Our duct crawler's air tools plug on with mini quick couplings. Crews want a length to put between wand and tool, so that the tool reaches at least 190 mm further forward. You design the tube; the fittings are bought.

One end takes a coupler, which adds 30 mm of reach, and the other a plug, which adds 8 mm. Both have a female parallel 1/8 inch port, threaded 9 mm deep, and stay on for good. Their own bore is 4 mm. The air is at 8 bar, and the parts are proved at 14 bar. Design for 15 N on the far coupler, about 200 mm from the thread at the near end. It gets knocked about in vans and ducts. 100 a year.

The fittings add 38 mm, so a 178 mm tube gives 216 mm of reach, above the 190 mm asked.

Heavy-wall steel pipe, 10.2 mm outside and 5 mm inside, is close to the thread's size already. Only the ends are worked on the lathe: a land 9.73 mm across and 13 mm long at each, chamfered 0.7 mm, for an R 1/8 thread. A taper thread wedges in the parallel port and seals with tape.

The weakest place is the thread's root, about 8.6 mm across. There 15 N × 200 mm = 3 N m on a section modulus of about 55 mm³ gives 55 MPa, low for S355. Thin-wall tube would leave little metal under the thread. The 5 mm bore is wider than the fittings' 4 mm, so the tube does not throttle the air. Both ends are alike, so it cannot be fitted the wrong way round.

The model, in build123d:

```python
"""Extension pipe."""

import math
from build123d import *

BSP = 9.73
PIPE_D = 10.2
PIPE_BORE = 5
PIPE_LAND = 13
PIPE_CHAMFER = 0.7
EXTENSION_L = 178


def broken(points):
    """The corners of an outline; a third number chamfers that corner."""
    out = []
    for before, point, after in zip([points[-1], *points], points, [*points[1:], points[0]]):
        if len(point) == 2:
            out.append(tuple(point))
            continue
        for other in (before, after):
            share = point[2] / math.dist(point[:2], other[:2])
            out.append((point[0] + (other[0] - point[0]) * share, point[1] + (other[1] - point[1]) * share))
    return out


def half_section(*points):
    """The sketch of a turned piece, as (radius, z) or (radius, z, chamfer)."""
    with BuildSketch(Plane.XZ) as section:
        Polygon(*broken(points), align=None)
    return section.sketch


length = EXTENSION_L

end = [(PIPE_BORE / 2, 0), (BSP / 2 - PIPE_CHAMFER, 0), (BSP / 2, PIPE_CHAMFER), (BSP / 2, PIPE_LAND), (PIPE_D / 2, PIPE_LAND + 0.5)]
with BuildPart() as part:
    revolve(half_section(*end, *[(r, length - z) for r, z in end[::-1]]), Axis.Z)

result = part.part
```
